Please close the gap between the side wall and the top cover of our robot's base. Heights are from the floor, plan sizes from the base's centre.

The side wall is 3 mm thick, but 2.5 mm round the front, from 140 ahead of the centre, and ends at 296. Its outline there is a smooth oval, 252.3 to each side, 268.3 to the rear and 275.3 to the front. The top cover has a flat underside at 304. Its rim lies 21.5 inside an oval of 252 by 268, and it is screwed down to the frame. Inside the wall at the front, camera housings rise to the seam from about 85 to 195 either side of the middle.

The piece is in full view and carries no payload, only knocks and the cover's grip. It must centre itself and come off with the cover. Indoors, 1,500 a year.

It is a visible, curved band, so I mould it in ABS with a 2.5 mm wall.

From the side wall's edge the outside slopes in by 9.3 mm over the 8 mm of height, which brings it level with the cover's underside. A flat flange then runs in to 32 mm inside the base's oval. The cover's rim overlaps it by 10.5 mm and clamps it, so the cap needs no screws of its own and lifts off once the cover is gone. The flange under the cover also hides the marks of the moulding gates.

For centring, a lip reaches 4 mm down inside the side wall, with about 0.4 mm of play, or 0.9 mm at the front, where the wall is thinner. It is left out from 55 to 210 mm either side of the middle at the front, to clear the camera housings. The plastic is coloured grey to match the wall.

CAD program (OpenSCAD, mm):

```openscad
// Ring cap.

$fn = 480;

BASE_HALF_WIDTH = 252;
BASE_HALF_LENGTH = 268;
END_R = 420;
CORNER_R = 200;
SIDE_R = 520;
COVER_WALL = 2.5;
RING_TOP = 296;
CAP_TOP = 304;
NOSE = 7;
RING_CAP = [[RING_TOP, -0.3, NOSE], [CAP_TOP, 9, NOSE]]; // z, inset, nose
FAR = 400;

// Points from angle a0 up to, but not including, a1.
function arc(centre, r, a0, a1) =
    let (n = ceil((a1 - a0) * $fn / 360))
    [for (i = [0:n - 1]) let (a = a0 + (a1 - a0) * i / n) centre + r * [cos(a), sin(a)]];

// A quarter of the plan, from the +x axis to the +y axis.
function quarter(length, inset) =
    let (
        end = [0, length - END_R],
        side = [BASE_HALF_WIDTH - SIDE_R, 0],
        span = norm(side - end),
        a = END_R - CORNER_R,
        b = SIDE_R - CORNER_R,
        along = (a * a - b * b + span * span) / (2 * span),
        unit = (side - end) / span,
        centre = end + unit * along + [unit[1], -unit[0]] * sqrt(a * a - along * along),
        first = atan2(centre[1] - side[1], centre[0] - side[0]),
        last = atan2(centre[1] - end[1], centre[0] - end[0])
    )
    concat(
        arc(side, SIDE_R - inset, 0, first),
        arc(centre, CORNER_R - inset, first, last),
        arc(end, END_R - inset, last, 90),
        [[0, length - inset]]
    );

// The plan of the base: eight tangent arcs.
function oval(inset = 0, nose = 0) =
    let (
        back = quarter(BASE_HALF_LENGTH, inset),
        front = quarter(BASE_HALF_LENGTH + nose, inset),
        nb = len(back),
        nf = len(front)
    )
    concat(
        back,
        [for (i = [nb - 2:-1:0]) [-back[i][0], back[i][1]]],
        [for (i = [1:nf - 1]) [-front[i][0], -front[i][1]]],
        [for (i = [nf - 2:-1:1]) [front[i][0], -front[i][1]]]
    );

// The body between two rows of z, inset and nose.
module drum(rows) {
    low = oval(rows[0][1], rows[0][2]);
    high = oval(rows[1][1], rows[1][2]);
    n = len(low);
    polyhedron(
        points = concat(
            [for (p = low) [p[0], p[1], rows[0][0]]],
            [for (p = high) [p[0], p[1], rows[1][0]]]
        ),
        faces = concat(
            [[for (i = [0:n - 1]) i]],
            [[for (i = [n - 1:-1:0]) n + i]],
            [for (i = [0:n - 1]) [i, n + i, n + (i + 1) % n]],
            [for (i = [0:n - 1]) [i, n + (i + 1) % n, (i + 1) % n]]
        ),
        convexity = 4
    );
}

// The room that a wall t leaves under the closed top; the open end runs 1 past.
function room(rows, t) =
    let (
        step = [rows[0][1] - rows[1][1], rows[1][0] - rows[0][0]],
        way = step / norm(step)
    )
    [
        [rows[0][0] - 1, rows[0][1] + (t + way[0]) / way[1], rows[0][2]],
        [rows[1][0] - t, rows[1][1] + t * way[1] / (1 - way[0]), rows[1][2]]
    ];

module slab(z0, z1, inset, nose = 0) {
    translate([0, 0, z0])
        linear_extrude(z1 - z0)
            polygon(oval(inset, nose));
}

// Centres the cap inside the side wall, with gaps at the front for the camera housings
module ring_cap_lip() {
    z0 = RING_TOP - 4;
    z1 = RING_TOP + 2;
    difference() {
        drum([[z0, 3.3, NOSE], [z1, 3, NOSE]]);
        drum([[z0 - 1, 4.9, NOSE], [z1 + 1, 5.3, NOSE]]);
        for (side = [0, 1])
            mirror([side, 0, 0])
                rotate([90, 0, 0])
                    linear_extrude(FAR)
                        polygon([[55, z0 - 1], [210, z0 - 1], [205, z1 + 1], [60, z1 + 1]]);
    }
}

module ring_cap() {
    difference() {
        union() {
            difference() {
                drum(RING_CAP);
                drum(room(RING_CAP, COVER_WALL));
            }
            ring_cap_lip();
        }
        slab(CAP_TOP - 3, FAR, 32);
    }
}

ring_cap();
```
